The wrist of a handling arm joins the last link to a tilting gripper. Datum: the upright wrist axis, at the link's mid-height, x toward the gripper.

Two link plates lie above and below, 100 mm apart. Through them come 25 mm pins, each reaching to 28 mm from mid-height. The lower one is held by an M8 screw. The upper one has an M12 x 1 stud and is turned in to take up bearing play, then must be locked. The link, 50 mm wide, ends 40 mm from the axis; the wrist turns ±90°. Two 8 mm stop pins, 36 mm long, stand at x = 32, above and below.

The gripper hangs between two cheeks, 84 mm apart, with M8 screws at x = 54, 18 mm above and 38 mm below mid-height. Its heel needs a flat face at x = 64. A 6 mm air tube rises on the axis, and a 6 mm cable leaves downward near x = 51. The load is 112 N m. Twenty a year.

Stub pins from above and below leave the middle free for the lines, so I make one solid block with an open jaw. It is 96 mm high, which gives 2 mm to each link plate.

The hub is 70 mm wide and round at the back, 5 mm short of the link's end. It is still under 72 mm wide at x = 25, the link's half width, and only then spreads to 84 mm for the cheeks. That lets it turn the full 90°.

The jaw is 24 mm high and reaches x = 14. A 22 mm bore leads the cable on from there, and an 18 mm hole takes it down at x = 51.

The lower pin seat is 20 mm deep, so that pin bottoms. The upper is 22 mm deep, which leaves 2 mm to take up play, and an M6 set screw from the side locks it. The stop pins sit 25 mm deep.

It is milled from 6061, half the height from each side and the jaw from the end.

The model, in build123d:

```python
"""Wrist block."""

import math
from build123d import *

ELBOW_PITCH = 95
PITCH = {3: 0.5, 4: 0.7, 5: 0.8, 6: 1, 8: 1.25, 10: 1.5, 12: 1.75, 16: 2, 20: 2.5}
FINE_12 = (12, 1)
DOWEL_D = 8
DOWEL_PRESS = 7.98
LEAD_IN = 0.5
TUBE_H = 100
PIVOT_ID = 25
PIVOT_W = 15
PIVOT_LIP = 6
GROOVE_R = 32
STOP_PIN_DEPTH = 25
KNUCKLE_W, KNUCKLE_H, MOUTH_H, MOUTH_X, KNUCKLE_BORE, SET_SCREW_Z = 70, 96, 24, 14, 22, 38
PIN_L = 43
PIN_TAKE_UP = 2
YOKE_X, YOKE_W, YOKE_NECK_R, DROP_X, DROP_D = (40, 64), 84, 20, 51, 18
TILT_X = 93
TOOL_Z = -10
CHEEK_SCREWS = [(-39, 28), (-39, -28)]
KNUCKLE_GAP = (TUBE_H - KNUCKLE_H) / 2
PIN_SEAT = PIN_L - PIVOT_W - PIVOT_LIP - KNUCKLE_GAP
DOWN = (Align.CENTER, Align.CENTER, Align.MAX)
ONE = [(0, 0)]


def both_halves(half):
    """An outline that is symmetric about x, from its upper half."""
    return [(x, -y) for x, y in half] + half[::-1]


ELBOW_STOP_PINS = [(GROOVE_R, 0), (ELBOW_PITCH - GROOVE_R, 0)]


def level(z):
    return Plane.XY.offset(z)


def side(y, z=0):
    """The face at y that looks away from the middle, with its x along the piece's x."""
    return Plane((0, y, z), x_dir=(1, 0, 0), z_dir=(0, math.copysign(1, y), 0))


def end(x, way=1, z=0):
    return Plane((x, 0, z), x_dir=(0, 1, 0), z_dir=(way, 0, 0))


def core_drill(d, pitch):
    return round(math.floor((d - pitch) * 10 + 0.5) / 10, 1)


def hole(face, spots, d, depth):
    with Locations(*[face.location * Pos(*spot) for spot in spots]):
        Cylinder(d / 2, depth, align=DOWN, mode=Mode.SUBTRACT)


def sink(face, spots, d, top):
    """A 90 degree countersink from diameter top down to d."""
    with Locations(*[face.location * Pos(*spot) for spot in spots]):
        Cone(d / 2, top / 2, (top - d) / 2, align=DOWN, mode=Mode.SUBTRACT)


def seat(face, spots, d, depth):
    """A fitted bore with its lead-in."""
    hole(face, spots, d, depth)
    sink(face, spots, d, d + 2 * LEAD_IN)


def dowel_hole(face, spots, depth, d=DOWEL_PRESS):
    seat(face, spots, d, depth)
    hole(face, spots, DOWEL_D - 0.2, depth + 1)


def tapped(face, spots, thread, depth):
    """A blind thread, drilled two pitches deeper."""
    d, pitch = thread if isinstance(thread, tuple) else (thread, PITCH[thread])
    hole(face, spots, d, depth)
    hole(face, spots, core_drill(d, pitch), depth + 2 * pitch)


KNUCKLE_FACES = [level(KNUCKLE_H / 2), Plane.XY.rotated((180, 0, 0)).offset(KNUCKLE_H / 2)]
PIN_SEATS = (PIN_SEAT + PIN_TAKE_UP, PIN_SEAT)


def mouth(x, way):
    """The open jaw in which the lines cross a pivot at x."""
    with Locations((x + way * (MOUTH_X - KNUCKLE_W / 2), 0, 0)):
        Box(KNUCKLE_W, KNUCKLE_W, MOUTH_H, mode=Mode.SUBTRACT)


with BuildPart() as block:
    with BuildSketch() as outline:
        Circle(KNUCKLE_W / 2)
        Rectangle(YOKE_X[0], KNUCKLE_W, align=(Align.MIN, Align.CENTER))
        Polygon(*both_halves([(YOKE_X[0] - YOKE_W + KNUCKLE_W, KNUCKLE_W / 2), (YOKE_X[0], YOKE_W / 2), (YOKE_X[1], YOKE_W / 2)]), align=None)
        fillet([v for v in outline.vertices() if 1 < v.X < YOKE_X[0] - 1], YOKE_NECK_R)
    extrude(amount=KNUCKLE_H / 2, both=True)
    mouth(0, 1)
    hole(end(0, -1), ONE, KNUCKLE_BORE, DROP_X + 2)
    hole(KNUCKLE_FACES[1], [(DROP_X, 0)], DROP_D, KNUCKLE_H / 2 + 4)
    for face, depth, thread in zip(KNUCKLE_FACES, PIN_SEATS, (FINE_12[0], 8)):
        seat(face, ONE, PIVOT_ID, depth)
        hole(face, ONE, thread, KNUCKLE_H / 2)
        dowel_hole(face, ELBOW_STOP_PINS[:1], STOP_PIN_DEPTH)
    hole(side(KNUCKLE_W / 2, SET_SCREW_Z), ONE, 6, KNUCKLE_W / 2)
    for way in (1, -1):
        tapped(side(way * YOKE_W / 2, TOOL_Z), [(TILT_X + x, z) for x, z in CHEEK_SCREWS], 8, 16)

result = block.part
```
